- A screw-in cartridge that uses shop air at 6 to 7 bar to draw about 20 mbar of vacuum on a glue syringe. It also lets the syringe's exhaust, up to 7 bar, pass out freely.
- Datum: rear face of the block it screws into, a 19 mm hexagon; depths run forward.
- Block: M12×1 thread 11 mm deep; 10 mm bore from 13.5 to 21.5 mm, with the suction port at 16 mm; 9 mm bore from 22.5 to 35 mm, filled with supply air ahead of the cartridge.
- A needle shuts at 28 mm deep. Its pin is 1.99 mm, tapering to 1.77 mm over 5.5 mm, with a 90° cone behind, 4 mm across.
- Seals: O-ring 6.5 × 1.5 mm; copper ring 12 × 16 × 1.5 mm.
- Exhaust: hose 6 × 4 mm, straight back. Inner hoses have a 2.5 mm bore.
- 3,000 a year, replaceable as a wear part.

The needle's seat wears, so I put it in the cartridge's nose, where it is renewed with the rest. It is a 2 mm hole, 7 mm deep, with a 90° chamfer for the cone.

From there air leaves a 1.6 mm jet, crosses a 3 mm side hole and enters a 3 mm throat, dragging air from the suction port. The throat is wider than the 2.5 mm hoses, so the exhaust has a clear way out. The side hole lies 16 mm deep, level with the port. The 8.9 mm body leaves a 0.55 mm ring of space in the 10 mm bore, so the hole may face any way once tightened. The vacuum itself still has to be measured.

The O-ring, squeezed 17%, parts supply from suction; the copper ring closes the rear. A 17 mm hexagon head takes the spanner and a 5.2 mm barb holds the hose. The cartridge is turned from C360 brass hexagon bar, with the side hole drilled in a jig.

The part in CadQuery (millimetres):

```python
"""Venturi. The block's rear face is z = 0, and depths forward of it are negative z.
SEAT_AT and SUCTION_PORT count back from the block's front shoulder, BLOCK_L ahead of that face. The jet crosses the suction hole into the throat and drags air along to the exhaust hose."""

from math import cos, radians, tan
import cadquery as cq

BLOCK_L = 58
THREAD_H = 0.7
THREAD_RELIEF = 1.5
SUCTION_PORT = 42
GLAND_W = 2
SEAT_D = 2
SEAT_AT = 30
SEAT_L = 7
CHAMFER = 0.5
VENTURI_D = 12
VENTURI_IN = 9.5
VENTURI_L = BLOCK_L - SEAT_AT
VENTURI_AF = 17
VENTURI_HEAD = 4
GASKET_T = 1.5
COLLAR_L = 0.7
JET_LAND, JET_GLAND, JET_GLAND_AT = 8.9, 6.5, VENTURI_L - 2.5  # for an O-ring 6.5 x 1.5, squeezed 17%
JET_D, CROSS_D, THROAT_D = 1.6, 3, 3
BARB_TIP, BARB_D, BARB_NECK, BARB_CONE, BARB_NECK_L, BARB_L = 3.8, 5.2, 4.6, 4.5, 2.9, 8  # for a 6 x 4 hose
BARB_AT = GASKET_T + VENTURI_HEAD


def point(d):
    """Height of a 118 degree drill's point."""
    return d / 2 / tan(radians(59))


def drilled(d, depth):
    """A drilled hole from z = 0 downward, with its point."""
    return (
        cq.Workplane("XZ")
        .polyline([(0, 0), (0, -depth - point(d)), (d / 2, -depth), (d / 2, 0)])
        .close()
        .revolve(360, (0, 0, 0), (0, 1, 0))
    )


land, thread, root, collar = JET_LAND / 2, VENTURI_D / 2, VENTURI_D / 2 - THREAD_H, GASKET_T - COLLAR_L
corner, tip = VENTURI_AF / 2 + 2, BARB_AT + BARB_L

venturi = (
    cq.Workplane("XZ")
    .polyline([
        (0, -VENTURI_L), (land - 0.3, -VENTURI_L), (land, CHAMFER - VENTURI_L), (land, -VENTURI_IN), (root, -VENTURI_IN),
        (thread, THREAD_H - VENTURI_IN), (thread, GASKET_T), (corner, GASKET_T), (corner, BARB_AT - 1.2),
        (VENTURI_AF / 2 - 0.2, BARB_AT), (BARB_D / 2, BARB_AT), (BARB_D / 2, tip - BARB_CONE), (BARB_TIP / 2, tip), (0, tip),
    ])
    .close()
    .revolve(360, (0, 0, 0), (0, 1, 0))
)
for r, top, wide in ((JET_GLAND / 2, GLAND_W / 2 - JET_GLAND_AT, GLAND_W), (root, collar, THREAD_RELIEF),
                     (BARB_NECK / 2, BARB_AT + BARB_NECK_L, BARB_NECK_L)):
    groove = (
        cq.Workplane("XZ")
        .polyline([(r, top - wide), (r + thread, top - wide), (r + thread, top), (r, top)])
        .close()
        .revolve(360, (0, 0, 0), (0, 1, 0))
    )
    venturi = venturi.cut(groove)

hexagon = cq.Workplane("XY").polygon(6, VENTURI_AF / cos(radians(30))).extrude(VENTURI_L, both=True)
cross = cq.Workplane("YZ", origin=(0, 0, SUCTION_PORT - BLOCK_L)).circle(CROSS_D / 2).extrude(VENTURI_D, both=True)

result = (
    venturi
    .intersect(hexagon)
    .cut(drilled(THROAT_D, tip + BLOCK_L - SUCTION_PORT).translate((0, 0, tip)))
    .faces("<Z").workplane(origin=(0, 0, 0))
    .cskHole(SEAT_D, SEAT_D + 2 * CHAMFER, 90, SEAT_L)
    .faces("<Z").workplane(origin=(0, 0, 0))
    .hole(JET_D)
    .cut(cross)
)
```
